A hoist's gripper carries a motor, slides, a circuit board and wires over clean load ports. A cover must enclose them from above and at the sides. Millimetres from the middle of the gripper plate's top.

- Plate: 330 × 230, corner radius 20, z −8 to 0. M3 threads in its long edges at x ±70, z −4.
- The contents reach z 47.6. With the gripper home, rubber cushions stand at z 53.
- These pass through the top:
  - belts, 12 wide along y, at (−154, 0) and (87, ±92);
  - 14 mm posts at (−120, ±92) and (30, ±92);
  - 12 mm pins at (−140, −55) and (57, −92).
- It is lowered on from above and comes off for service.
- It carries no load. The air is ISO class 5, at 20 to 25 °C.
- We make 300 a year and have no injection moulding.

This is a shallow box, open below, and 300 a year without injection moulding points to vacuum forming. I use flame-retardant ABS, because there are electronics inside, with a 2 mm wall.

The height is tight. The inside of the top is at z 48, 0.4 mm above the contents, and the outside at z 50, 3 mm below the cushions. The rim reaches 1 mm below the plate, so the total height is 59 mm.

Round the plate there is 1 mm of play. The sides have 1° of draft to leave the hollow tool, which narrows the top by 1 mm on each side.

The top edge has a radius of 7 mm. The flat then reaches to about x 160, just past the slot of the front belt, which ends at 158. The belts get slots of 24 × 8 mm, the posts and pins 16 mm holes, all routed afterwards. Closed slots would hold the cover on the belts until these are unfastened from the gripper, so a 3 mm slit runs from each slot over the nearest edge and down the wall to the rim. The belts are 0.6 mm thick and pass through it edge first. For service inside, rest the gripper on a stand so that the belts hang slack, lift the cover clear of the pins and slip the belts out one by one, the front one with a quarter turn. The cover goes on again in the reverse order. Cleanroom tape closes each slit from the slot to the rim, and is renewed each time. The 4.6 mm side holes take sleeves, so the screws don't squeeze the plastic.

The model, in build123d:

```python
"""Gripper cover."""

import math
from build123d import *

def grid(xs, ys):
    return [(x, y) for x in xs for y in ys]


def both(half, middle=0):
    return (middle - half, middle + half)


SLEEVE_HOLE = {3: 4.6, 4: 6.2, 5: 7.1}
BELT_W = 12
BELT_CORDS = 5
IDLER_D = 36
BELTS = [(-135, 0), (68, -92), (68, 92)]  # idler x, belt y
CORD_D = BELT_W / BELT_CORDS
IDLER_R = (IDLER_D + CORD_D) / 2
FALLS = [(x + math.copysign(IDLER_R, x), y) for x, y in BELTS]
CUSHIONS = grid((-120, 30), both(92))
DOCK_PINS = {"Long": ((-140, -55), 126), "Short": ((57, -92), 83)}
DOCKS = [spot for spot, _ in DOCK_PINS.values()]
GRIP_HALF = (165, 115)
GRIP_COVER_H = 59
GRIP_WALL = 2
BELT_SLIT = 3  # lets a slack belt out edge first; taped over in use
GRIP_COVER_SCREW_X, GRIP_COVER_EDGE = both(70), 5  # the screws' height over the cover's rim
COVER_PLAY = 1
DRAFT = 1  # degrees, to leave the hollow tool
LEAN = math.tan(math.radians(DRAFT))
UP = (0, 0, 1)
FAR = (0, 1, 0)
RIGHT = (1, 0, 0)
CENTRE = [(0, 0)]
CUT = Mode.SUBTRACT


def outline(points):
    """A sketch through corners (x, y) or (x, y, radius)."""
    with BuildSketch() as sketch:
        Polygon(*[p[:2] for p in points], align=None)
        for x, y, *radius in points:
            if radius:
                fillet(sketch.vertices().sort_by_distance((x, y, 0))[0], radius[0])
    return sketch.sketch


def rectangle(xs, ys, *radius):
    return [(xs[0], ys[0], *radius), (xs[1], ys[0], *radius), (xs[1], ys[1], *radius), (xs[0], ys[1], *radius)]


def inset(points, by, closed=True):
    """The line through the corners, moved to its left; radii follow."""
    spots, moved = [Vector(*p[:2]) for p in points], []
    for k, (here, (_, _, *radius)) in enumerate(zip(spots, points)):
        come, go = (here - spots[k - 1]).normalized(), (spots[(k + 1) % len(spots)] - here).normalized()
        if not closed:
            come, go = go if k == 0 else come, come if k == len(spots) - 1 else go
        corner = here + Vector(UP).cross(come + go) * (by / (1 + come.dot(go)))
        moved.append((corner.X, corner.Y, *[r - by * math.copysign(1, come.cross(go).Z) for r in radius]))
    return moved


def push(sketch, span, axis="Z", mode=Mode.ADD):
    """Extrudes a sketch over a span. Its coordinates are y, z along X; x, z along Y; x, y along Z."""
    start, end = sorted(span)
    plane, way = {"X": (Plane.YZ.offset(start), RIGHT), "Y": (Plane.XZ.offset(-start), FAR), "Z": (Plane.XY.offset(start), UP)}[axis]
    extrude(plane * sketch, end - start, dir=way, mode=mode)


def drafted(points, span, level):
    """A prism that narrows upward, and has this outline at the level."""
    extrude(Pos(0, 0, span[0]) * outline(inset(points, (span[0] - level) * LEAN)), span[1] - span[0], dir=UP, taper=DRAFT)


def rod(diameter, span, at=CENTRE, axis="Z", mode=Mode.ADD):
    with BuildSketch() as sketch:
        with Locations(*at):
            Circle(diameter / 2)
    push(sketch.sketch, span, axis, mode)


def holes(diameter, span, at=CENTRE, axis="Z"):
    rod(diameter, span, at, axis, CUT)


def slots(length, width, span, at=CENTRE, axis="Z", angle=0, mode=CUT):
    with BuildSketch() as sketch:
        with Locations(*at):
            SlotOverall(length, width, rotation=angle)
    push(sketch.sketch, span, axis, mode)


def gripper_body(wall, rim=0):
    """The gripper cover's outside, or with its wall the room in it. Its rim is at z = 0."""
    with BuildPart() as part:
        drafted(inset(rectangle(*map(both, GRIP_HALF), 20), wall - GRIP_WALL - COVER_PLAY), (rim, GRIP_COVER_H - wall), 0)
        fillet(part.edges().group_by(Axis.Z)[-1], 7 - wall)
    return part.part


outside, room, top = gripper_body(0), gripper_body(GRIP_WALL), both(GRIP_WALL, GRIP_COVER_H)
with BuildPart() as part:
    add(outside)
    add(room, mode=CUT)
    slots(BELT_W + 12, 8, top, FALLS, angle=90)
    # From each belt's slot a slit runs out through the nearest wall, down to the rim
    slots(50, BELT_SLIT, both(2 * GRIP_COVER_H), [(FALLS[0][0] - 25, 0)])
    slots(50, BELT_SLIT, both(2 * GRIP_COVER_H), [(x, y + math.copysign(25, y)) for x, y in FALLS[1:]], angle=90)
    holes(16, top, CUSHIONS + DOCKS)
    holes(SLEEVE_HOLE[3], both(2 * GRIP_HALF[1]), grid(GRIP_COVER_SCREW_X, [GRIP_COVER_EDGE]), "Y")

result = part.part
```
